Five loose cores of an encoder lead pass down through a hole in a cast cover. Damp can creep along them from inside the lead's sheath, so we seal round each core with a non-slump epoxy paste. We need something to hold that paste in the hole until it sets, and to hold the cores in place.

Take the pad on top of the cover as datum. The hole is 9 mm across and 7 mm deep, with a 90° countersink of 9.8 mm at the top. A flat gasket with a 9 mm opening is laid over it afterwards, so nothing may stand above the pad.

The cores are 1 mm thick each and lie in a ring about 3 mm across. Their plug is already mated inside when your part goes on. The cover reaches about 100 °C. Quantity: 30,000 a year.

I make it a rubber cup. FKM stands the heat, and it is compression moulded in one shot, with the core forming both cup and hole.

The body is 9.2 mm across in the 9 mm hole, so it grips by 0.2 mm. Its rim flares to 9.8 mm and sits in the countersink, flush with the pad; the gasket overlaps it by 0.4 mm and keeps it down. At 6.5 mm long it ends inside the cover's wall.

The cup is 6.4 mm wide and 4.5 mm deep, which leaves room for paste all round the 3 mm bundle. The floor is 2 mm thick and has a hole of 2.7 mm, so it closes on the cores and keeps the paste from running through.

As the plug is already mated, the cup cannot be threaded on. It is slit with a knife after moulding and laid round the cores. Paste filled into the cup covers only the slit's inner edge, and damp could still creep down between the cut faces, from the rim through the floor. So both faces are coated with the same paste before the cup is closed round the cores and pushed into the hole.

The part in FreeCAD (millimetres):

```python
"""Encoder grommet. A cup in the cover's window whose floor grips the five cores and holds the sealant; z = 0 level with the pad. It is slit by knife to go round them"""

import FreeCAD as App
import Part
from FreeCAD import Vector

SIGNAL = dict(window=(9, 9, 4.5))  # the window passes the lead's plug and ferrule
GROMMET = dict(length=6.5, rim=9.8, grip=0.2, cup=6.4, cup_l=4.5, hole=2.7)


def section(points):
    """Half a section (radius, z), to be revolved about Z."""
    corners = [Vector(radius, 0, z) for radius, z in points]
    return Part.Face(Part.makePolygon(corners + corners[:1]))


g, r = GROMMET, (SIGNAL["window"][0] + GROMMET["grip"]) / 2
profile = section([(g["cup"] / 2, 0), (g["rim"] / 2, 0), (r, r - g["rim"] / 2), (r, 0.5 - g["length"]),
                   (r - 0.5, -g["length"]), (g["hole"] / 2, -g["length"]),
                   (g["hole"] / 2, -g["cup_l"]), (g["cup"] / 2, -g["cup_l"])])

result = profile.revolve(Vector(0, 0, 0), Vector(0, 0, 1), 360)
Part.show(result)
```
